Two parallel square tubes form a bridge. Near one end stand two buffers for a table that runs along them; a hard stop there twists the tube ends apart. One of these parts at each end of the bridge holds the tubes together.

- Joins the tubes' inner walls, which are 520 mm apart; the tubes are 120 mm high.
- Pull along the part: up to 4 kN when the buffers are struck.
- At the one end the buffers, 63 mm across, stand out over it, centred 144 mm above the tubes' underside. It must stay below them.
- Two per bridge, 24 a year.

This is a tie, and a flat bar is enough. I use S355 plate, 520 x 65 x 12 mm, laser-cut with 5 mm corners and welded between the tubes. The section of 780 mm² carries 4 kN at about 5 MPa.

The buffers' lower edge is 112 mm above the tubes' underside. Set level with that underside, the bar ends at 65 mm and leaves 47 mm free. A tube would be stiffer in bending, but the job is a pull, and a tube would have to be vented. It has no holes, and its length sets the gap between the tubes.

The part in CadQuery (millimetres):

```python
"""End bar, drawn lying flat about its middle. In the bridge it stands on edge: y is up, and the tubes' underside is at y = -32.5."""

import cadquery as cq

SQUARE_TUBE = (120, 120, 8, 16)
BRIDGE_GAUGE = 640
BRIDGE_INSIDE = BRIDGE_GAUGE - SQUARE_TUBE[0]
END_BAR = (BRIDGE_INSIDE, 65, 12)

size = END_BAR
corner = 5

result = (
    cq.Workplane("XY")
    .box(*size, centered=(True, True, False))
    .edges("|Z")
    .fillet(corner)
)
```
